The hind legs of a toy dog wear plush socks, and each sock needs a flat cloth on the side that faces the body. Two per dog makes 200,000 a year, and one pattern should serve both sides.

Use the hip axle as the origin, seen from the side. The sock's open side runs from 30 mm behind the axle to 20 mm in front at the top, and from 24 behind to 27 in front at the paw. Its top is round, 20 mm up; its bottom is flat, 50.5 mm down.

Several things cross the plane of the cloth. A 5.2 mm boss surrounds the axle. The others lie on a line from the axle that leans 15° forward of straight down: a 4 mm stud at 15 mm, and screw heads of 4.2 mm at 34 and 44 mm.

The leg is already on the dog when the finished, sewn sock is pulled up over it from below.

Closed holes round the axle and stud would not work, because both are joined to the body before the sock goes on. The cloth therefore has a slit, open at the top, that slides up past them.

The slit follows the line through both pins, 15° off upright, and is 8 mm wide. That leaves 1.4 mm on each side of the axle's boss and 2 mm beside the stud. It ends 4 mm below the stud's centre, with 3.5 mm corner radii so that the pull does not start a tear.

The screw heads do not have to pass along the slit. They get two round holes of 5.4 mm, 0.6 mm clear all round, so the cloth lies flat over the leg instead of being lifted by them.

The rest of the outline lies 5 mm outside the sock's own edge as sewn, and is cut straight at the bottom, 55.5 mm down. Those 5 mm are the seam allowance: without them the seam would take the cloth at the axle from 50 mm wide to 40, too little for the leg. The slit runs out through the allowance at its full width. The piece is flat 1 mm fabric, so a steel-rule die cuts outline, slit and holes in one stroke. The same piece fits either leg, but the face that lies against the right leg looks toward the body on the left one. The other way round, the slit would lean backward and miss the stud. So the cloth is one that is alike on both faces; with any other, half the pieces would have to be cut with it laid face down.

The model, in build123d:

```python
"""Hind lining."""

import math
from functools import cache
from build123d import *

HIND_LEG = (((-58, -24, 27, 15, 1), (-37, -25, 26, 15, 0), (-27, -27, 18, 14, -4), (-17, -29, 18, 15, -5), (20, -30, 20, 15, -6)), 2.3, 13, 20)
LINING = 1  # cloth alike on both faces, since each leg shows the other one
SEAM = 5  # allowance outside the sewn edge
HIND_ARM = 15
HIND_ARM_LEAN = 15
HIND_FLOOR = -50.5
FORE_SCREWS, HIND_SCREWS = (38, 52), (34, 44)  # down the plate from its pivot
LEG_POST_D = 5.4
SLIT_WIDE = 8


def polar(r, angle, centre=(0, 0)):
    return (centre[0] + r * math.cos(math.radians(angle)), centre[1] + r * math.sin(math.radians(angle)))


def rows_between(rows):
    """The length of a run of rows, and the row at any place along it, on curves that never overshoot."""
    steps = [math.hypot(b[0] - a[0], max(abs(v - u) for u, v in zip(a[1:4], b[1:4]))) for a, b in zip(rows, rows[1:])]
    rates = [[(v - u) / step for u, v in zip(a, b)] for a, b, step in zip(rows, rows[1:], steps)]
    slopes = [rates[0], *([2 * p * q / (p + q) if p * q > 0 else 0 for p, q in zip(a, b)] for a, b in zip(rates, rates[1:])), rates[-1]]

    def row(run):
        k = 0
        while k < len(steps) - 1 and run > steps[k]:
            run, k = run - steps[k], k + 1
        t, step = run / steps[k], steps[k]
        return [(1 + 2 * t) * (1 - t) ** 2 * a + t * (1 - t) ** 2 * step * p + t * t * (3 - 2 * t) * b + t * t * (t - 1) * step * q
                for a, b, p, q in zip(rows[k], rows[k + 1], slopes[k], slopes[k + 1])]
    return sum(steps), row


def round_end(row, depth):
    x, low, high, wide, mid = row
    return [(x + depth * (1 - math.sqrt(1 - f * f)), mid + (low - mid) * f, mid + (high - mid) * f, wide * f, mid)
            for f in (0.12, 0.2, 0.3, 0.4, 0.5, 0.6, 0.7, 0.8, 0.87, 0.93, 0.97, 0.99, 1)]


@cache
def sculpt(shape, depth=0, upright=False, stations=34, around=24):
    """A smooth solid lofted through the rows of a shape, along x or upright; depth takes it that far under the skin."""
    rows, full, start, end = shape
    length, row = rows_between([*round_end(rows[0], start), *rows[1:-1], *round_end(rows[-1], -end)[::-1]])

    def skin(run, turn):
        x, low, high, wide, mid = row(run)
        up, out = math.sin(turn), -math.cos(turn)
        r = (abs(up) ** full + abs(out) ** full) ** (-1 / full)
        return Vector(x, mid + r * up * (high - mid if up > 0 else mid - low), r * out * wide)

    sections = []
    for i in range(stations):
        run, points = length * i / (stations - 1), []
        for turn in (math.tau * k / around for k in range(around)):
            inward = (skin(run + 1, turn) - skin(run - 1, turn)).cross(skin(run, turn + 0.05) - skin(run, turn - 0.05)).normalized()
            points.append(skin(run, turn) + inward * depth)
        if i in (0, stations - 1):
            points = [Vector(sum(q.X for q in points) / around, p.Y, p.Z) for p in points]
        points = [Vector(p.Y, p.X, p.Z) if upright else p for p in points]
        sections.append(Wire([Edge.make_spline(points, periodic=True, parameters=list(range(around + 1)))]))
    return Solid.make_loft(sections)


def rounded(corners):
    """The edges round a run of corners (x, y, radius), each rounded to its radius."""
    edges, ends = [], []
    for a, b, c in zip([corners[-1], *corners], corners, [*corners[1:], corners[0]]):
        p, back, on = Vector(b[:2]), (Vector(a[:2]) - Vector(b[:2])).normalized(), (Vector(c[:2]) - Vector(b[:2])).normalized()
        if len(b) < 3 or not b[2]:
            ends.append((p, p))
            continue
        half = math.radians(back.get_angle(on)) / 2
        ends.append((p + back * b[2] / math.tan(half), p + on * b[2] / math.tan(half)))
        edges.append(Edge.make_three_point_arc(ends[-1][0], p + (back + on).normalized() * b[2] * (1 / math.sin(half) - 1), ends[-1][1]))
    return edges + [Edge.make_line(a[1], b[0]) for a, b in zip(ends, [*ends[1:], ends[0]]) if (a[1] - b[0]).length > 1e-6]


def blank(corners, holes=(), windows=()):
    """A flat outline with round holes (x, y, d) and windows."""
    with BuildSketch() as flat:
        face = Face(Wire(rounded(corners)))
        add(face if face.normal_at().Z > 0 else -face)
        for x, y, d in holes:
            with Locations((x, y)):
                Circle(d / 2, mode=Mode.SUBTRACT)
        for window in windows:
            add(window, mode=Mode.SUBTRACT)
    return flat.sketch.face()


def oblong(x0, x1, y0, y1, r=0):
    return [(x0, y0, r), (x1, y0, r), (x1, y1, r), (x0, y1, r)]


def allowance(t, angle=90, r=None):
    """The flat length that a bend takes; its inside radius is one thickness unless given."""
    r = r or t
    return math.radians(abs(angle)) * (r + (0.38 if r <= t else 0.43) * t)


@cache
def folded(pattern, upto=None):
    """A sheet piece from its pattern: blank, thickness, and bends (from, to, angle, radius), each of which lifts what lies to its left."""
    flat, t, bends = pattern()
    bends = [(Vector(a), Vector(b), Vector(0, 0, 1).cross(Vector(b) - Vector(a)).normalized() * allowance(t, angle, r), angle, r) for a, b, angle, r in bends[:upto]]
    strips = [Face(Wire.make_polygon([a - n / 2, b - n / 2, b + n / 2, a + n / 2])) for a, b, n, _, _ in bends]
    flats = (flat - strips).faces() if strips else [flat]
    places, solids = [Location() for _ in flats], []
    for a, b, n, angle, r in bends:
        parent, child = (min(range(len(flats)), key=lambda k: flats[k].distance_to((a + b) / 2 + n * way)) for way in (-0.55, 0.55))
        hinge = Axis(a - n / 2 + Vector(0, 0, t + r if angle > 0 else -r), (b - a) * angle)
        edge = Face(Wire.make_polygon([a - n / 2, b - n / 2, b - n / 2 + Vector(0, 0, t), a - n / 2 + Vector(0, 0, t)]))
        solids.append(places[parent] * Solid.revolve(edge, abs(angle), hinge))
        places[child] = places[parent] * Location(hinge.position) * Location((0, 0, 0), hinge.direction, abs(angle)) * Location(-hinge.position - n)
    with BuildPart() as piece:
        add([place * Solid.extrude(face, (0, 0, t)) for place, face in zip(places, flats)] + solids)
    return piece.part


FORE_POSTS, HIND_POSTS = ([polar(drop, lean - 90) for drop in drops] for drops, lean in ((FORE_SCREWS, 0), (HIND_SCREWS, HIND_ARM_LEAN)))


def hind_form(depth):
    return sculpt(HIND_LEG, depth, upright=True, stations=28)


def seamed(flat, around=60):
    """A flat piece with the seam allowance outside its sewn edge."""
    edge, middle, points = flat.outer_wire(), flat.center(), []
    for k in range(around):
        point, out = edge @ (k / around), (edge % (k / around)).cross(Vector(0, 0, 1)) * SEAM
        point = point + out if out.dot(point - middle) > 0 else point - out
        points.append(Vector(point.X, point.Y, 0))
    return Face(Wire([Edge.make_spline(points, periodic=True)]))


def lining(form, *openings):
    """The flat cloth that closes a form's open side, with its seam allowance."""
    flat = seamed(section(form(0), Plane.XY, mode=Mode.PRIVATE).face())
    with BuildSketch() as cloth:
        add(flat if flat.normal_at().Z > 0 else -flat)
        for opening in openings:
            add(opening, mode=Mode.SUBTRACT)
    return cloth.sketch.face(), LINING, []


def leg_lining(form, floor, lean, lower_pin, posts):
    """Slit from the top down past the leg's two pins, so that the sewn sock pulls on from below; the screws' heads lie in its holes."""
    slit = Rot(0, 0, lean) * blank(oblong(-SLIT_WIDE / 2, SLIT_WIDE / 2, -lower_pin - SLIT_WIDE / 2, 50, SLIT_WIDE / 2 - 0.5))
    return lining(form, slit, blank(oblong(-50, 50, -100, floor - SEAM)), *(Pos(*p) * Face(Wire.make_circle(LEG_POST_D / 2)) for p in posts))


def hind_lining_pattern():
    return leg_lining(hind_form, HIND_FLOOR, HIND_ARM_LEAN, HIND_ARM, HIND_POSTS)


result = folded(hind_lining_pattern)
```
